Between the left wheels of a robotic mower we need a guard that keeps feet away from the blades and takes the scrapes from walls and kerbs. Coordinates: x rearwards from the rear axle, y outwards from the mower's middle, z up from the ground.

It mounts on the side frame, whose skin lies near y 213. Two seats face outwards at y 224, at x −240 and −170, z 90, for 3.9 mm screws that come from inside. The front wheel sweeps a circle of 82 mm radius round x −392, y 191 as it steers. The rear tyre reaches forward to x −99, and its cap out to y 227. The blade tips turn on a circle of 120 mm radius round x −207, y 0, at z 20 to 70 depending on the cut, inside a shield whose rim hangs 4 mm below them. The mower may be no wider than y 265. Keep 40 mm above the ground.

Worst load: the mower lying on its side with its whole weight, 209 N, on the guard. It stands in sun and rain all season. 30,000 a year.

To take the scrapes, the guard has to be the mower's widest point. It is, until a front wheel steers beyond about 20° and stands out further. Beyond about 50° that wheel passes y 265, and it reaches up to y 272, so where the mower has to keep to its width it must steer no further than 50°. Its face lies at y 237.5, 10 mm beyond the rear wheel cap, and is flat from about z 68 to 100. Above and below it slopes back, and the ends run in towards the frame, so that a kerb or post slides off. It reaches down to z 49 to narrow the gap beside the blades. A toe or a child's foot still fits under it, and the blade tips turn 117 mm in from its face, so the guard alone doesn't keep every foot out. What gets under is stopped only by the blades' own shield, and only if it stands higher than the shield's rim. The mower therefore also needs a warning to keep children and bare feet away while it mows. A warning holds no foot back, though, so the whole mower has to be tried, from the lowest cut to the highest, with the foot probes of the safety standard for robotic mowers. If one touches a blade, the guard must come down towards z 40 and the shield's rim further below the blades, until none does. From about x −297 to −104 it clears both wheels.

PC-ABS is chosen for its toughness under knocks. It has to be a UV-stabilised grade, since the sun makes plain PC-ABS brittle. The part is a shell with a 2.5 mm wall, open at the back, moulded in one piece. Its end edges have 2° of draft, the top and bottom ones 0.9°, and nothing undercuts, so the mould needs no side cores.

Two hollow bosses run from the outer wall to the seats at y 224, so no screw shows. With the mower on its side each carries 105 N on about 40 mm² of section, or 2.6 MPa. The mower's centre of gravity lies above the flat face, so it leans on the face's upper edge, 10 mm above the bosses. That bends each with up to 1050 N mm on a section modulus of 45 mm³, or 23 MPa more. The 26 MPa together are about half of what PC-ABS yields at.

The model, in CadQuery:

```python
"""Left side guard. It is drawn as the right one and mirrored: here y runs to the mower's right, so outwards is -y."""

from math import cos, radians, tan
import cadquery as cq

WALL = 2.5
PILOT, BOSS = 3.1, 7.8  # thread-forming screws
GUARD_Y, GUARD_RIM = 237.5, 213
GUARD_SECTION = [(200, 125, 0), (231, 124.5, 2), (GUARD_Y, 100, 8), (GUARD_Y, 68, 8), (231.5, 49.5, 2), (200, 49, 0)]
GUARD_PLAN = [(-312, 195, 0), (-277, 238, 14), (-138, 238, 14), (-66, 195, 0)]
GUARD_EDGE = [(-284, 126, 12), (-298, 98, 14), (-278, 48, 14), (-118, 48, 14), (-102, 82, 18), (-124, 126, 12)]
GUARD_SCREWS = [(-240, 224, 90), (-170, 224, 90)]


def slope(angle):
    return tan(radians(angle))


def outline(sketch, corners, inset=0):
    """A convex outline with rounded corners on a workplane; inset draws its edges in."""
    points = [cq.Vector(u, v) for u, v, _ in corners]
    for k, p in enumerate(points):
        a, b = (p - points[k - 1]).normalized(), (points[(k + 1) % len(points)] - p).normalized()
        half_turn = a.getAngle(b) / 2
        inward = (b - a).normalized()
        p = p + inward * (inset / cos(half_turn))
        r = max(corners[k][2] - inset, 0.4) if corners[k][2] else 0
        reach = r * tan(half_turn)
        start = p - a * reach
        sketch = sketch.lineTo(start.x, start.y) if k else sketch.moveTo(start.x, start.y)
        if r:
            sketch = sketch.threePointArc(p + inward * (r / cos(half_turn) - r), p + b * reach)
    return sketch.close()


def drafted(wide, narrow, inset=0, angle=1):
    """Two levels with draft between them."""
    return [(wide, inset), (narrow, inset + abs(narrow - wide) * slope(angle))]


def guard_body(inset=0):
    section = outline(cq.Workplane("YZ", origin=(-320, 0, 0)), GUARD_SECTION, inset).extrude(260)
    plan = outline(cq.Workplane("XY", origin=(0, 0, 40)), GUARD_PLAN, inset).extrude(95)
    edge = cq.Solid.makeLoft(
        [
            outline(cq.Workplane("XZ", origin=(0, y, 0)), GUARD_EDGE, drawn_in).val()
            for y, drawn_in in drafted(GUARD_RIM - inset, 240, inset, 2)
        ],
        True,
    )
    return section.intersect(plan).intersect(cq.Workplane(obj=edge))


def screw_boss(length):
    """A hollow boss, from its mouth along y into the wall that carries it."""
    inner, outer = PILOT / 2, BOSS / 2
    lean = length * slope(0.6)
    return (
        cq.Workplane("XY")
        .polyline([(inner, 0), (outer, 0), (outer + lean, length), (inner - lean, length)])
        .close()
        .revolve(360, (0, 0, 0), (0, 1, 0))
    )


def make_right_side_guard():
    guard = guard_body(0).cut(guard_body(WALL))
    boss = screw_boss(GUARD_Y - GUARD_SCREWS[0][1] - 1)
    for mouth in GUARD_SCREWS:
        guard = guard.union(boss.translate(mouth))
    return guard


piece = make_right_side_guard()

result = piece.mirror("XZ")
```
